The armrest of a porch chair overhangs its front post by about 36 mm on the outside. A person getting up leans on that edge with 700 N, and this part holds it up.

Take as datum the point where the armrest's underside crosses the centre line of the post's outer face. The post is 38 thick and 89 wide and runs down from there. Its top ends 19 mm below the datum, with a strip of the same 38 mm thickness filling the space. The underside isn't square to the post: seen from the side it is tilted by 9.2°, and lies further up the post at the rear.

The post's inner face can be reached with a driver. Sleeves and hands brush past the outside, so nothing may catch. It lives outdoors. We make 400 right-hand ones a year, for the arm on the right as one faces the chair.

A wedge does this with one sloping face. It is 31 mm deep under the armrest and thins towards 6 mm at the toe, 114 mm lower. It reaches to within 5 mm of the armrest's edge, which leaves no ledge there to catch a sleeve. A square end at the toe would be one too, standing 6 mm out from the post. So the outer edge of that end has a 5 mm bevel at 45°, which leaves 1 mm. It is sawn from HDPE, 42 mm wide, with the top cut at 9.2° to lie flat under the arm. Spread evenly, the pressure there is 700 / (31 × 42) = 0.5 MPa.

The load wants to slide the wedge down the post. Two countersunk 5 × 50 screws, 20 mm apart, go through the slope and about 32 mm into the post. If they take it alone, each sees 350 N across it. The load also tips the wedge outward about its toe. With the 700 N at the wedge's outer edge, 31 mm out, the two screws, 52 mm above the toe, share a pull of 700 × 31 / 52 = 417 N. That is about 210 N each, which 32 mm of thread holds with ease.

Two more come from the post's inner face, 43 and 69 mm above the toe. Their pilots are only 12 mm deep, so that the drill doesn't break through the slope. The slope's two long edges are rounded by 3 mm.

The part in OpenSCAD (millimetres):

```openscad
/*
Right arm bracket.

The origin is at the toe, on the centre line of the post's outer face, 114 mm below the armrest's underside.
x points out of the post, y to the rear and z up the post.
*/

$fn = 96;

THICK = 38;
THIN = 19;
EDGE_R = 3;
HEAD_Y = 291;
PIVOT_Z = 205;
LINK_L = 170;
FRONT_PIVOT_Y = -HEAD_Y;
FRONT_LINK_LEAN = 19;
FRONT_LEAN = 11.5;
ARM_Z = 545;
ARM_SLOPE = 2.3;
BRACKET_W = 42;
BRACKET_OUT = 31;
BRACKET_TOE = 6;
BRACKET_UP = 422;
TOE_BEVEL = 5;  // at 45°, so that the toe's end doesn't catch a sleeve
BRACKET_SCREW_UP = [465, 491];
FACE_SCREW_UP = 50;  // up the bracket's slope
FACE_SCREW_PITCH = 20;
SHORT_SCREW = [5, 50];
PILOT = 3.5;
SCREW_PLAY = 0.5;
eps = 0.01;

// The pivot at the post's foot, as y and z: the lower end of a swinging link that hangs at y and leans so far rearward.
function hang(y, lean) = [y + LINK_L * sin(lean), PIVOT_Z - LINK_L * cos(lean)];

// From a post's pivot up its centre line to its top, under the strip that carries the armrest.
function post_length(lean, y, z) =
    (ARM_Z - z - y * tan(ARM_SLOPE)) * cos(ARM_SLOPE) / cos(lean - ARM_SLOPE);

FRONT_HANG = hang(FRONT_PIVOT_Y, FRONT_LINK_LEAN);
FRONT_POST_L = post_length(FRONT_LEAN, FRONT_HANG[0], FRONT_HANG[1]);
FRONT_MITRE = FRONT_LEAN - ARM_SLOPE;
BRACKET_L = FRONT_POST_L + THIN / cos(FRONT_MITRE) - BRACKET_UP;
BRACKET_SLOPE = atan2(BRACKET_OUT - BRACKET_TOE, BRACKET_L);

// the side view, with the top mitred to the armrest; wider than the bracket
module side() {
    rise = BRACKET_W * tan(FRONT_MITRE);
    rotate([90, 0, 90])
        linear_extrude(4 * BRACKET_OUT, center = true)
            polygon([
                [-BRACKET_W, -BRACKET_W], [BRACKET_W, -BRACKET_W],
                [BRACKET_W, BRACKET_L + rise], [-BRACKET_W, BRACKET_L - rise]
            ]);
}

module wedge() {
    toe_end = BRACKET_TOE - TOE_BEVEL;
    bevel_up = TOE_BEVEL / (1 - tan(BRACKET_SLOPE));  // where the bevel meets the slope
    rotate([90, 0, 0])
        linear_extrude(2 * BRACKET_W, center = true)
            polygon([
                [0, 0], [toe_end, 0], [toe_end + bevel_up, bevel_up],
                [2 * BRACKET_OUT - BRACKET_TOE, 2 * BRACKET_L], [0, 2 * BRACKET_L]
            ]);
}

// x out of the sloping face, z up the slope
module on_slope() {
    translate([BRACKET_TOE, 0, 0])
        rotate([0, BRACKET_SLOPE, 0])
            children();
}

// the bracket's width, with the sloping face's long edges rounded
module rounded_bar() {
    on_slope()
        translate([0, 0, -BRACKET_TOE])
            linear_extrude(2 * BRACKET_L)
                offset(r = EDGE_R)
                    offset(delta = -EDGE_R)
                        translate([-2 * BRACKET_OUT, -BRACKET_W / 2])
                            square([2 * BRACKET_OUT, BRACKET_W]);
}

// countersunk clearance holes, square to the sloping face
module face_screws() {
    on_slope()
        for (k = [-1, 1])
            translate([0, k * FACE_SCREW_PITCH / 2, FACE_SCREW_UP])
                rotate([0, -90, 0])
                    translate([0, 0, -eps]) {
                        cylinder(h = 2 * BRACKET_OUT, d = SHORT_SCREW[0] + SCREW_PLAY);
                        cylinder(h = SHORT_SCREW[0] + eps, r1 = SHORT_SCREW[0] + eps, r2 = 0);
                    }
}

// close under the slope: only the drill's point passes the screw's tip
module pilots() {
    for (up = BRACKET_SCREW_UP)
        translate([-eps, 0, up - BRACKET_UP])
            rotate([0, 90, 0])
                cylinder(h = SHORT_SCREW[1] - THICK + eps, d = PILOT);
}

difference() {
    intersection() {
        wedge();
        side();
        rounded_bar();
    }
    face_screws();
    pilots();
}
```
